Along the top back edge of a dispensing machine's steel frame runs a member 1,750 mm long over its corners, where it meets two 50 mm square side tubes at right angles and level with them. From its mid-length, 50 mm square uprights stand under it at 460 and 850 mm either way, and two table lugs on its front side, 30 mm either way, bring 700 N. A 5 kg rear flap folds on two hinges that lie on its top, centred 678 mm to the left and 533 mm to the right as seen from the front, each held by two M4 screws 30 mm apart and 22 mm in from the rear face; 120 are built a year.

The corners and the hinge screws decide this part; strength does not. Between the inner uprights the free span is 870 mm, and 700 N in the middle gives 26 MPa in a 50 x 50 x 2 mm tube of S235.

I saw both ends at 45 degrees, so the tube is 1,750 mm long at the back and 1,650 mm at the front. The mitres close the corners, with no open tube end to cap.

A 2 mm wall holds fewer than three turns of M4 thread, too few for a flap that is folded down for service. The top wall therefore gets four 6 mm holes for rivet nuts, countersunk to 7 mm so that the reduced heads sink in and the hinges lie flat. They are drilled in a jig before welding, and the frame is powder coated afterwards.

CAD program (FreeCAD, mm):

```python
"""Top rear tube.

The origin is the middle of the tube; seen from the machine's front, x runs to the left, y toward the viewer and z up.
"""

import FreeCAD as App
import Part
from FreeCAD import Vector

UP = Vector(0, 0, 1)
DOWN = -UP
BOTH = (-1, 1)
RIVET_NUT = {3: 5, 4: 6, 5: 7, 6: 9}  # body and hole
LEAD_IN = 0.5
WIDTH = 1750
TUBE, TUBE_WALL, TUBE_R = 50, 2, 2.5
HINGE_XS = [-678, 533]
HINGE_HOLES = 30
HINGE_REACH = 22


def rounded(length, size, radius):
    box = Part.makeBox(length, size, size, Vector(-length / 2, -size / 2, -size / 2))
    return box.makeFillet(radius, [e for e in box.Edges if e.BoundBox.XLength > length / 2])


def prism(points, height):
    bottom = [Vector(x, y, -height / 2) for x, y in points]
    return Part.Face(Part.makePolygon(bottom + bottom[:1])).extrude(UP * height)


def tube(length):
    """Frame tube along x; a mitre shortens its +y side."""
    shape = rounded(length, TUBE, TUBE_R)
    shape = shape.cut(rounded(length, TUBE - 2 * TUBE_WALL, TUBE_R - TUBE_WALL))
    x, y = length / 2 + 1, TUBE / 2 + 1
    for s in BOTH:
        shape = shape.cut(prism([(s * x, -y), (s * x, y), (s * (x - 2 * y), y)], 2 * y))
    return shape


def rivet_holes(shape, points, m):
    """In the upper wall of a frame tube, countersunk for a rivet nut's reduced head."""
    r = RIVET_NUT[m] / 2
    for x, y in points:
        top = Vector(x, y, TUBE / 2)
        shape = shape.cut(Part.makeCylinder(r, TUBE_WALL, top, DOWN))
        shape = shape.cut(Part.makeCone(r + LEAD_IN, r, LEAD_IN, top, DOWN))
    return shape


HINGE_SCREWS = [x + s * HINGE_HOLES / 2 for x in HINGE_XS for s in BOTH]

part = tube(WIDTH)
part = rivet_holes(part, [(-x, HINGE_REACH - TUBE / 2) for x in HINGE_SCREWS], 4)

result = part
Part.show(result)
```
